A small desktop arm turns on one thin ball bearing, 35 x 47 x 7 mm, and this part holds the bearing's outer ring to the turning disc above. With heights from the bench, the ring lies from 13 to 20. The disc's underside is at 30, and its 46.8 mm spigot comes down onto the ring at 20; its four clearance holes, for 2.9 mm tapping screws that reach down to 20, lie at x ±21, y ±16.2 from the axis. Below, the fixed base has its top at 9 and a 38.6 mm post up to 13, neither of which may be touched. The outer ring's face is free from 43.4 mm outward, and there is room out to 75 mm diameter, but only to 66 mm above 29.5, where the tips of two M4 screws stand out of the disc. Tipping reaches 8.4 N m, indoors. We need 100 a year.

The part has to lift the outer ring against the disc's spigot and take 8.4 N m, which is about 200 N up on one side of a 41 mm ball circle. I print it in PLA with its axis upright and the lip on the bed. A printed bore isn't round enough for a bearing, so it gets stock and is bored to 47.02 mm.

The lip is 1.6 mm thick and open to 43.4 mm, so it touches only the outer ring. Its underside at 11.4 leaves 2.4 mm above the base. The top stops at 29.6, which is 0.4 mm short of the disc: the screws then close on the ring and not on the print.

An outside diameter of 59 mm gives a 6 mm wall. The screw circle runs down its middle and leaves 1.8 mm of plastic on each side of the 2.3 mm pilot holes. They are 12 mm deep, for 9.6 mm of screw.

CAD program (FreeCAD, mm):

```python
"""Drum."""

import FreeCAD as App
import Part
from FreeCAD import Vector

LEAD_IN = 0.4
DRILL_POINT = 0.3  # height of a 118 degree point, per diameter
BEARING_OD = 47
BEARING_Z = 13
OUTER_LAND_D = 43.4
SEAT_PLAY = 0.02
CLAMP_GAP = 0.4  # left open between the drum's top and the disc, so that the screws close on the ring and not on the print
DRUM_D = 59
DRUM_Z = 11.4
DRUM_PILOT = 2.3
DRUM_PILOT_L = 12
DRUM_SCREWS = [(u * 21, v * 16.2) for u in (1, -1) for v in (1, -1)]
TABLE_Z = 30
DRUM_TOP = TABLE_Z - CLAMP_GAP


def revolved(points):
    """The solid of a closed (radius, z) profile turned about the z axis."""
    outline = [Vector(r, 0, z) for r, z in points]
    face = Part.Face(Part.makePolygon(outline + outline[:1]))
    return face.revolve(Vector(0, 0, 0), Vector(0, 0, 1), 360)


def drilled(d, depth):
    """A blind hole from z = 0 upward, with the drill's point."""
    return revolved([(0, 0), (d / 2, 0), (d / 2, depth), (0, depth + DRILL_POINT * d)])


seat = (BEARING_OD + SEAT_PLAY) / 2
# bore and lip for the 6807 bearing's outer ring
drum = revolved([(OUTER_LAND_D / 2, DRUM_Z), (DRUM_D / 2 - LEAD_IN, DRUM_Z), (DRUM_D / 2, DRUM_Z + LEAD_IN), (DRUM_D / 2, DRUM_TOP), (seat + LEAD_IN, DRUM_TOP),
                 (seat, DRUM_TOP - LEAD_IN), (seat, BEARING_Z), (OUTER_LAND_D / 2, BEARING_Z)])
pilot = drilled(DRUM_PILOT, DRUM_PILOT_L).rotated(Vector(0, 0, 0), Vector(1, 0, 0), 180)
drum = drum.cut([pilot.translated(Vector(x, y, DRUM_TOP)) for x, y in DRUM_SCREWS])

result = drum
Part.show(result)
```
